The underside of a rescue robot's narrow spine needs a skin that slides over steps and keeps splinters out of the drives.

- The spine is two 6 mm plates whose outer faces are 80 mm apart.
- Seen from the side, their lower edge runs level, 38 mm above the floor, to 225 mm either side of the middle. It then rises at 45 degrees to 262 mm out and 75 mm up, and goes upright to 168 mm.
- M5 threads wait in bars between the plates: underneath at 207 mm either side of the middle, and in both ends 135 mm above the floor. All lie 25 mm left and right of the centre line.
- Track cleats run 43 mm from the centre line.
- At least 30 mm must stay free above the floor.
- The 48 kg robot may drag on it.
- It comes off for service. Two a year.

A single folded strip covers belly and both ends, so there is no joint for a step's edge to catch. It is 2 mm sheet in 5052, an alloy that folds well, laser-cut with its holes and then painted.

Four bends of 45 degrees follow the plates. The sloping chins let the robot ride up on an edge instead of butting against it. The inner bend radius is 3 mm.

At 80 mm the pan is as wide as the spine. It rests on both plates' edges, which take most of the weight when the robot grounds; the sheet itself spans only 68 mm. To the cleats 3 mm remain on each side.

Its outer face lies 36 mm above the floor, and the screws' heads about 33 mm. Eight 5.5 mm holes meet the bars' threads, four below and two at each end, so the pan drops away after eight screws.

CAD program (OpenSCAD, mm):

```openscad
// Belly pan.

$fn = 96;

SPINE_IN = 34;
SPINE_T = 6;
SPINE_OUT = SPINE_IN + SPINE_T;
SPINE_X = 262;
SPINE_BOTTOM = 38;
SPINE_TOP = 168;
SPINE_CHIN = 37;
SHEET_T = 2;
BEND_R = 3;
BAR_HOLE_Y = 25;
BELLY_BAR = 207;
NOSE_BAR_Z = 135;
CLEARANCE_M5 = 5.5;
RUN_ON = 10;  // the section runs past the top, then is trimmed square
eps = 0.01;

SPINE_SECTION = [
    [-SPINE_X, SPINE_TOP + RUN_ON],
    [-SPINE_X, SPINE_BOTTOM + SPINE_CHIN],
    [SPINE_CHIN - SPINE_X, SPINE_BOTTOM],
    [SPINE_X - SPINE_CHIN, SPINE_BOTTOM],
    [SPINE_X, SPINE_BOTTOM + SPINE_CHIN],
    [SPINE_X, SPINE_TOP + RUN_ON]
];

// The section of a bent sheet, from the corners of its inner face, listed anticlockwise.
module folded(inside) {
    difference() {
        offset(r = BEND_R + SHEET_T) offset(delta = -BEND_R) polygon(inside);
        offset(r = BEND_R) offset(delta = -BEND_R) polygon(inside);
        translate([-SPINE_X - 2 * SHEET_T, SPINE_TOP])
            square([2 * SPINE_X + 4 * SHEET_T, 2 * RUN_ON]);
    }
}

module bore(d, depth) {
    translate([0, 0, -depth - eps])
        cylinder(d = d, h = depth + 2 * eps);
}

module bar_holes() {
    for (y = [-BAR_HOLE_Y, BAR_HOLE_Y])
        translate([0, y, SHEET_T])
            bore(CLEARANCE_M5, SHEET_T);
}

module belly_pan() {
    difference() {
        rotate([90, 0, 0])
            linear_extrude(height = 2 * SPINE_OUT, center = true)
                folded(SPINE_SECTION);
        for (way = [-1, 1]) {
            translate([way * BELLY_BAR, 0, SPINE_BOTTOM])
                rotate([180, 0, 0])
                    bar_holes();
            translate([way * SPINE_X, 0, NOSE_BAR_Z])
                rotate([0, way * 90, 0])
                    bar_holes();
        }
    }
}

belly_pan();
```
